In a slip clutch, a plastic gear is clamped on a 12 mm shaft that has a flat, 11 mm across. From 1 mm beyond the gear's hub, the shaft is threaded M12 x 1 for the spring's nut. The part wanted here lies between the gear and a disc spring, and must turn with the shaft. On one side it rubs on the gear's hub, a ring 19 mm outside and 12.2 mm inside. On the other, the spring's outer edge presses at 25 mm diameter with 570 N. The clutch slips at 1.5 N m, half of it at this face, whenever somebody forces the robot's arm round. It must slide on over the shaft's end by hand. 4,000 pieces a year, dry and indoors.

The spring presses further out than the hub supports, so this is a small plate in bending and not just a rubbing face. I make it 26 mm across, to carry the whole 25 mm edge of the spring, and 2 mm thick, so that the 3 mm overhang stays flat and the hub wears evenly.

A round hole would let it turn with the gear and wind up the spring and its nut. The hole therefore has a flat, 11.2 mm across, in a 12.2 mm circle: 0.2 mm over the shaft, enough to slide on. Half the torque, 0.75 N m, acts at the end of the flat, 3.3 mm from its middle, with about 230 N. The thread starts halfway through the washer, so the steel edge bears fully over only 1 mm of its 2 mm. At 200 MPa, about the yield of mild steel, it beds in until it touches over some 1.5 mm of those 3.3 mm, and then holds: 300 N at a lever of 2.55 mm gives 0.77 N m.

It is a flat blank of mild steel, cut by laser. The edges must be free of burrs, or they would score the plastic.

The part in build123d (millimetres):

```python
"""Clutch washer."""

from build123d import *

THICK_SHEET = 2
BEARING_6901 = (12, 24, 6, 15.8)
SHAFT_FLAT = 11
CLUTCH_D = 26


def d_hole(d, across):
    with BuildSketch() as hole:
        Circle(d / 2)
        with Locations((0, across - d / 2)):
            Rectangle(d, d, align=(Align.CENTER, Align.MIN), mode=Mode.SUBTRACT)
    return hole.sketch


finger = None

with BuildPart() as disc:
    with BuildSketch() as outline:
        Circle(CLUTCH_D / 2)
        if finger:
            Rectangle(*finger, align=(Align.CENTER, Align.MIN))
            fillet(outline.vertices().filter_by_position(Axis.Y, 1, finger[1]), 1.5)
        add(d_hole(BEARING_6901[0] + 0.2, SHAFT_FLAT + 0.2), mode=Mode.SUBTRACT)
    extrude(amount=THICK_SHEET)

result = disc.part
```
